Along each side of the robot runs a carbon rod that keeps a winch cord from swinging into the machinery. You are designing the holder for its rear end; a clamp further forward carries most of the load.

The holder sits on the outer face of a 3 mm plate with one 5.5 mm hole, which is the datum. The rod ends in a 12 mm tube. Its axis runs 14.5 mm out from the plate's face and slopes 6° down toward the front. The tube's end lies 9 mm ahead of the hole, at the same height.

A 20 N sideways push at the rod's front end, 302 mm ahead of the clamp, returns here as about 40 N over a 157 mm arm. Two a year, one for each side of the robot, and a single design should do for both.

Forty newtons and two pieces a year suit a printed PETG block. It also makes the 6° socket free, where a milled one would need a tilted set-up.

The block is 31 x 25 mm and 29 mm thick, twice the rod's 14.5 mm offset. The socket therefore lies in the middle of the thickness, and the same block fits on the other side of the robot.

The socket is 12.3 mm wide, which leaves a thin gap for glue round the tube. It is about 12 mm deep and blind, so the tube's end finds its place by itself. At 40 N the wall sees about 0.3 MPa.

The M5 bolt passes behind the socket through the full thickness, with 6 mm of plastic between hole and socket. At least 4 mm is left above and below the tube, except at the rounded edge of the mouth. The corners are rounded by 4 mm.

The model, in FreeCAD:

```python
"""Rod block, drawn where it lies in the robot's side view: x runs forward, y up and z through the thickness.

The bolt's hole, the datum, is at (-333, 277); the plate lies against z = 0 on one side of the robot and against the opposite face on the other.
"""

import math
import FreeCAD as App
import Part
from FreeCAD import Vector

CLEAR5 = 5.5
TUBE_W = 25.4
PLATE = 5
GUSSET = 3
CROSS_IN = 194
CROSS_OUT = CROSS_IN + TUBE_W
ROD_START = (-324, 277)
ROD_SLOPE = -6
THIN_ROD_D = 12
ROD_BOLT = (-333, 277)
KEEPER_T = 25
ROD_Y = CROSS_OUT + PLATE + KEEPER_T / 2
SLIP = 0.3

ROD_BLOCK_T = 2 * (ROD_Y - CROSS_OUT - GUSSET)

block = Part.makeBox(31, 25, ROD_BLOCK_T, Vector(-343, 265, 0))
block = block.makeFillet(4, [e for e in block.Edges if e.BoundBox.ZLength > ROD_BLOCK_T / 2])

bolt_hole = Part.makeCylinder(CLEAR5 / 2, 41, Vector(*ROD_BOLT, -1))
rod_dir = Vector(math.cos(math.radians(ROD_SLOPE)), math.sin(math.radians(ROD_SLOPE)), 0)
rod_hole = Part.makeCylinder((THIN_ROD_D + SLIP) / 2, 20, Vector(*ROD_START, ROD_BLOCK_T / 2), rod_dir)

result = block.cut(bolt_hole).cut(rod_hole)
Part.show(result)
```
